- A guard on a robot's base that keeps a trailing supply cable and a 34 mm welding hose from sliding in over the base.
- Datum: the top of the 6 mm steel plate that lies on the table under the base, z = 0, and the middle of a magnet's flat outer face.
- It mounts on that face, 84 mm wide and 42 high, which has two M4 threads at z = 22, 32 mm to either side of the middle. A 19 mm top piece continues the face to z = 61.
- The magnet is switched by a key from above, 24 mm behind the face; that socket stays open.
- Guarded height: at least 105 mm above the plate.
- Load: 100 N from a dragged hose, pushing inward at the top.
- The hose's fabric must not catch on corners.
- Workshop with spatter; 300 a year.

A flat piece on the magnet's outer face leaves the key socket open from above, and needs no bend. It is laser-cut from 4 mm 5052 sheet, tumbled and painted.

The upper part is a 92 mm disc centred at z = 68, so it reaches 114 mm and has a round outline there. A disc alone would have its lower edge at z = 22, level with the screws. An 84 x 30 mm tab therefore runs from z = 14 to 44, as wide as the magnet, and carries two 4.5 mm holes.

A bare disc would catch the hose's fabric: its rim is only tumbled, and the tab's upper corners stand 2.8 mm out of it at z = 44. A rubber edge trim for 4 mm sheet therefore goes over the disc's rim, down to the tab on both sides. With 2 mm of rubber outside the rim, it leaves only 0.4 mm of that step. Below z = 62 its inner lip is cut away where it would lie on the magnet, so that the disc still lies flat there.

Pushed inward, the disc leans on the magnet's top piece up to about z = 59. The 55 mm above that bend with 100 x 55 = 5,500 N mm. Across the 90 mm chord there, 4 mm of sheet has a section modulus of 240 mm³, which gives 23 MPa. The sheet carries that easily.

The model, in CadQuery:

```python
"""Cable keeper."""

import cadquery as cq

CLEAR = {2.5: 2.9, 3: 3.4, 4: 4.5, 5: 5.5, 6: 6.6, 8: 9}
MAGNET = (48, 84, 42)
KEEPER_D, KEEPER_Z, KEEPER_T, KEEPER_TAB, KEEPER_SCREWS = 92, 68, 4, (84, 30), (32, 22)


def make_cable_keeper():
    """Nothing lies over the magnet's socket.
    Drawn flat: the origin is the disc's centre, 68 mm above the brief's z = 0, on the magnet's outer face. Here y points up and z away from the magnet."""
    tab = (
        cq.Workplane("XY")
        .center(0, MAGNET[2] + 2 - KEEPER_Z - KEEPER_TAB[1] / 2)
        .rect(*KEEPER_TAB)
        .extrude(KEEPER_T)
        .edges("|Z")
        .fillet(2)
    )
    return (
        cq.Workplane("XY")
        .circle(KEEPER_D / 2)  # a rubber edge trim goes over this rim, down to the tab
        .extrude(KEEPER_T)
        .union(tab)
        .faces(">Z")
        .workplane(origin=(0, 0, 0))
        .pushPoints([(side * KEEPER_SCREWS[0], KEEPER_SCREWS[1] - KEEPER_Z) for side in (-1, 1)])
        .hole(CLEAR[4])
    )


result = make_cable_keeper()
```
